Inboard of each driven wheel of a carrier robot, a shroud hides the hub motor and keeps spray and grit away from the frame. With distances taken outward along the wheel's axis from the frame's upright web, it fastens to the web at three 4.1 mm holes, 62 mm to either side of the axis at 59.5 above it and on the centreline at 83.5 above. The hub's turning neck, 47 mm across, passes through it and widens to 97 mm from 4 mm out; a flat arch wall with a hole of 137.5 mm radius must be glued to its outer rim at 61 mm, the 145 mm radius tyre begins at 65 mm, and the yearly need is 600.

A deep round dish in these numbers suits thermoforming: one raised tool, ABS sheet, and a trim. The wall is 2 mm.

The floor lies flat on the web and has three rivet holes. A 54 mm hole in its middle leaves 3.5 mm round the turning neck. From there the wall curves outward to a radius of 139.5 mm at the rim and widens all the way, so the part lifts off the tool. A 10 mm radius between floor and wall keeps the sheet from thinning at a sharp corner.

The rim ends 61 mm out, 4 mm short of the tyre. Its inside radius is 137.5 mm, equal to the arch wall's hole, so the wall's edge lies on the full 2 mm of the rim. Floor and rim are skimmed flat after forming, because riveting and gluing both need true faces. The rim stays 5.5 mm inside the tyre's radius and so clears the ground.

CAD program (FreeCAD, mm):

```python
"""Bulge."""

import math
import FreeCAD as App
import Part
from FreeCAD import Vector

HUB_Z = 145
BULGE_RIM, BULGE_MID, BULGE_FOOT = (139.5, 159), (135, 135), (116, 108)  # (radius, distance from the robot's middle); the web's outer face, z = 0 of the part, is at DECK_HALF
BULGE_T, BULGE_HOLE = 2, 54
SHEET_T = 2
DECK_Z = 181
DECK_HALF = 98
DECK_TOP = DECK_Z + SHEET_T
WEB_TOP = 300
WEB_H = WEB_TOP - DECK_TOP
RIVET_HOLE = 4.1
BULGE_RIVETS = [(-62, -37), (62, -37), (0, -13)]  # (sideways from the wheel's axis, up from the web's half height)


def bulge_circle():
    points = [Vector(x, 0, z) for x, z in (BULGE_RIM, BULGE_MID, BULGE_FOOT)]
    circle = Part.Circle(*points)
    return circle.Center, circle.Radius


def bulge_section(inset):
    """The solid half section of a bulge, that far inside its skin."""
    centre, r = bulge_circle()
    foot, floor = Vector(BULGE_FOOT[0], 0, BULGE_FOOT[1]), DECK_HALF + inset
    normal = (foot - centre).normalize()
    foot = foot - normal * inset
    mid = centre + (Vector(BULGE_MID[0], 0, BULGE_MID[1]) - centre).normalize() * (r - inset)
    rim = Vector(centre.x + math.sqrt((r - inset) ** 2 - (BULGE_RIM[1] - centre.z) ** 2), 0, BULGE_RIM[1])
    heel = Vector(foot.x + normal.z / normal.x * (foot.z - floor), 0, floor)

    # the heel's rounding, tangent to the flank and the floor
    radius = 10 - inset
    flank, inward = (foot - heel).normalize(), Vector(-1, 0, 0)
    half_angle = flank.getAngle(inward) / 2
    setback = radius / math.tan(half_angle)
    round_start = heel + flank * setback
    round_mid = heel + (flank + inward).normalize() * (radius / math.sin(half_angle) - radius)
    round_end = heel + inward * setback

    floor_axis, rim_axis = Vector(0, 0, floor), Vector(0, 0, rim.z)
    section = Part.Face(Part.Wire([
        Part.Arc(rim, mid, foot).toShape(),
        Part.LineSegment(foot, round_start).toShape(),
        Part.Arc(round_start, round_mid, round_end).toShape(),
        Part.LineSegment(round_end, floor_axis).toShape(),
        Part.LineSegment(floor_axis, rim_axis).toShape(),
        Part.LineSegment(rim_axis, rim).toShape(),
    ]))
    return section.translated(Vector(0, 0, -DECK_HALF))


BULGE_HOLES = [(y, DECK_TOP + WEB_H / 2 + up - HUB_Z) for y, up in BULGE_RIVETS]

bulge = bulge_section(0).revolve(Vector(0, 0, 0), Vector(0, 0, 1), 360)
bulge = bulge.cut(bulge_section(BULGE_T).revolve(Vector(0, 0, 0), Vector(0, 0, 1), 360))
bulge = bulge.cut(Part.makeCylinder(BULGE_HOLE / 2, 4 * BULGE_T, Vector(0, 0, -2 * BULGE_T)))
for x, y in BULGE_HOLES:
    bulge = bulge.cut(Part.makeCylinder(RIVET_HOLE / 2, 4 * BULGE_T, Vector(x, y, -2 * BULGE_T)))

result = bulge
Part.show(result)
```
